- Fixed pin on the inside of a switch box's side wall. One is the pivot of a latch plate, a second limits the plate's swing to 13°.
- Datum: the wall's inner face. The wall is 2 mm steel, may be pierced to suit, and can be reached from both sides.
- Latch plate: 2 mm thick, with an 8.3 mm round hole for one pin and an 8.3 mm wide slot for the other.
- Two loose washers, 1.6 mm thick with 8.4 mm bores, space the plate from the wall.
- The plate must swing freely under a light spring and must not come off.
- A pull on the cover loads the pivot sideways with 103 N, 4.4 mm from the wall.
- 800 a year, for indoor use.

Peening a plain rivet would squeeze the latch plate tight. This one has a shoulder: an 8 mm body that seats on the wall, so the peening force goes into the wall and not into the plate.

The body is 5.6 mm long. Washers and plate add up to 2 × 1.6 + 2 = 5.2 mm, which leaves 0.4 mm for free swinging. A 14 mm head covers the 8.3 mm hole and slot by nearly 3 mm on each side and keeps the plate on.

A 5 mm tail passes through the wall and is peened over outside. It is the weakest section: 103 × 4.4 / (π × 5³ / 32) = 37 MPa, which soft steel carries easily.

C10C is soft enough for the tail to spread without cracking. At 800 a year the pins are turned from bar, since heading dies wouldn't pay, then zinc plated.

The part in build123d (millimetres):

```python
"""Hasp rivet."""

from build123d import *

ON_FACE = (Align.CENTER, Align.CENTER, Align.MIN)
PLAY = 0.2
PIN = 8
WASHER = 1.6
TAIL = 5
WALL = 2
HASP_OFF = 2 * WASHER + PLAY + WALL


def turned(z, *steps):
    """A stepped pin from height z upward, by diameter and length."""
    with BuildPart() as p:
        for d, length in steps:
            with Locations((0, 0, z)):
                Cylinder(d / 2, length, align=ON_FACE)
            z += length
    return p.part


def staked(tail, grip, *steps):
    """A pin that stands on a plate at z = 0, its tail peened over behind the plate."""
    return turned(-grip - 1.2, (tail + 2.5, 1.2), (tail, grip), *steps)


result = staked(TAIL, WALL, (PIN, HASP_OFF + PLAY), (14, 2))
```
